- Guards a running timing belt on the side of a robot's forearm, and gives that side its finished look.
- Datum: wrist axis at x = 0, z = 0; widths from the forearm's mid-plane.
- Seat: flat face 51 mm out. Its outline is an arc of 38 mm radius round the wrist axis, with tangents back to z = 51 and −30 at x = −183.5.
- M3 threads, 6.5 deep, at (x, z): (−165, 45.2), (−75, 38.9), (−6, 34), (−160, −26.5), (−38, −31.9), (33, −5.8).
- Pulleys Ø22 at x = 0 and −82.5 reach 61 mm out.
- At the rear end the forearm turns against an elbow 57 mm in half width, with rounded corners.
- The upper arm lies on this side, its inner face 60 mm from the mid-plane. With the forearm unrolled and the elbow fully folded, the cover's rear end swings past it.
- White, wiped daily, IP40. Yearly need: 120.

Clearing the pulleys sets the depth. The outer face stands 65 mm from the mid-plane with a 2.5 mm wall, which leaves 1.5 mm over the pulley ends.

A 10 mm bevel runs round the face, so that the 14 mm cover doesn't look like a box. Towards the elbow it sinks to about 8 mm, 59 mm from the mid-plane, close to the elbow's 57 and inside the upper arm's 60, which a rear end as high as the face would hit. Behind x = −136 there is nothing to clear, and it is left solid.

PA12 powder printing makes the bevel, the sunken end and the hollow in one go, without a mould for 120 a year. It is then painted.

Where the cover is hollow, the screws go down 10 mm columns. Their heads sit 2.5 mm above the seat, in 6.5 mm counterbores, so an M3 × 8 has 5.5 mm in the thread.

CAD program (CadQuery, mm):

```python
"""Belt cover."""

import math
import cadquery as cq

FORE_L = 265
CLEAR = {2: 2.4, 2.5: 2.9, 3: 3.4, 4: 4.5, 5: 5.5, 6: 6.6, 8: 9, 10: 11}
COVER_WALL = 2.5

ELBOW_FRONT = 80
FORE_ROOT = ELBOW_FRONT + 1.5 - FORE_L
FORE_SIDE = 51
FORE_TOP, FORE_BOTTOM, FORE_R = 51, -30, 38
FORE_COVER_T, FORE_COVER_ROOT_T, FORE_BEVEL = 14, 8, 10
POCKET_X = -136
FORE_SCREWS, FORE_SCREW_INSET = [(-165, 1), (-75, 1), (-6, 1), (-160, -1), (-38, -1)], 4.5  # x, on the upper or lower edge
FORE_NOSE_SCREW = -10  # angle of the sixth, round the wrist


def side(y):
    """The plane of a link's side at y, with X and Z as its axes."""
    return cq.Workplane("XZ", origin=(0, y, 0))


def oval(x, half, v0, v1, mid, n):
    """A full oval across X, widest at z = mid. n: 2 an ellipse, 4 nearly square."""
    edges = []
    for high in (v1 - mid, v0 - mid):
        points = []
        for k in range(13):
            c, s = math.cos(k * math.pi / 12), abs(math.sin(k * math.pi / 12))
            r = (abs(c) ** n + s**n) ** (-1 / n)
            points.append(cq.Vector(x, half * c * r, mid + high * s * r * (0 < k < 12)))
        ways = [cq.Vector(0, 0, way * high * math.pi / 12) for way in (1, -1)]
        edges.append(cq.Edge.makeSpline(points, tangents=ways, parameters=list(range(13)), scale=False))
    return cq.Wire.assembleEdges(edges)


def fore_edge(top, r, way):
    """The line from the root's corner that touches the wrist's circle: its normal."""
    turn = math.atan2(top, FORE_ROOT) - way * math.acos(r / math.hypot(FORE_ROOT, top))
    return math.cos(turn), math.sin(turn)


NORMAL = {1: fore_edge(FORE_TOP, FORE_R, 1), -1: fore_edge(FORE_BOTTOM, FORE_R, -1)}


def edge_point(x, r, way):
    """The point at x on the upper or lower edge that touches a circle of radius r."""
    nx, nz = NORMAL[way]
    return x, (r - nx * x) / nz


def fore_outline(inset, y, root=FORE_ROOT):
    r = FORE_R - inset
    up, down = ((r * NORMAL[w][0], r * NORMAL[w][1]) for w in (1, -1))
    return (
        side(y)
        .moveTo(*edge_point(root, r, 1))
        .lineTo(*up)
        .threePointArc((r, 0), down)
        .lineTo(*edge_point(root, r, -1))
        .close()
        .val()
    )


def fore_screws():
    r, nose = FORE_R - FORE_SCREW_INSET, math.radians(FORE_NOSE_SCREW)
    return [*(edge_point(x, r, w) for x, w in FORE_SCREWS), (r * math.cos(nose), r * math.sin(nose))]


def cover_crown(wall):
    """Towards the root the side covers sink into the elbow's round section."""
    face = FORE_SIDE + FORE_COVER_T
    rows = [
        (FORE_ROOT - 2, FORE_SIDE + FORE_COVER_ROOT_T, -62, 84, 3),
        (-155, FORE_SIDE + 9, -72, 90, 3.2),
        (-128, face - 3.5, -84, 98, 3.5),
        (-100, face + 2, -96, 106, 3.8),
        (-72, face + 9, -108, 114, 4),
    ]
    crown = cq.Solid.makeLoft([oval(x, y - wall, z0 + wall, z1 - wall, 11, n) for x, y, z0, z1, n in rows])
    return cq.Workplane(obj=crown)


def side_cover():
    face = FORE_SIDE + FORE_COVER_T
    root = cq.Workplane(origin=(FORE_ROOT - 1, -face - 5, -70)).box(
        -76 - (FORE_ROOT - 1), 2 * (face + 5), 150, centered=False
    )
    posts = side(-(FORE_SIDE - 2)).pushPoints(fore_screws()).circle(10 / 2).extrude(FORE_COVER_T + 2)

    pocket = [(3.5, FORE_SIDE - 1), (4.5, FORE_SIDE + 3), (FORE_BEVEL + 1, face - COVER_WALL)]
    room = (
        cq.Workplane(obj=cq.Solid.makeLoft([fore_outline(i, -y, POCKET_X) for i, y in pocket], True))
        .cut(root.cut(cover_crown(COVER_WALL)))
        .cut(posts)
    )

    shell = [
        (0.8, FORE_SIDE),
        (0.1, FORE_SIDE + 0.8),
        (1.5, FORE_SIDE + 4),
        (FORE_BEVEL - 2, face - 1.5),
        (FORE_BEVEL, face),
    ]
    cover = (
        cq.Workplane(obj=cq.Solid.makeLoft([fore_outline(i, -y) for i, y in shell], True))
        .cut(root.cut(cover_crown(0)))
        .cut(room)
    )
    return (
        cover.copyWorkplane(side(-face))
        .pushPoints(fore_screws())
        .cboreHole(CLEAR[3], 6.5, FORE_COVER_T - 2.5)
    )


result = side_cover()
```
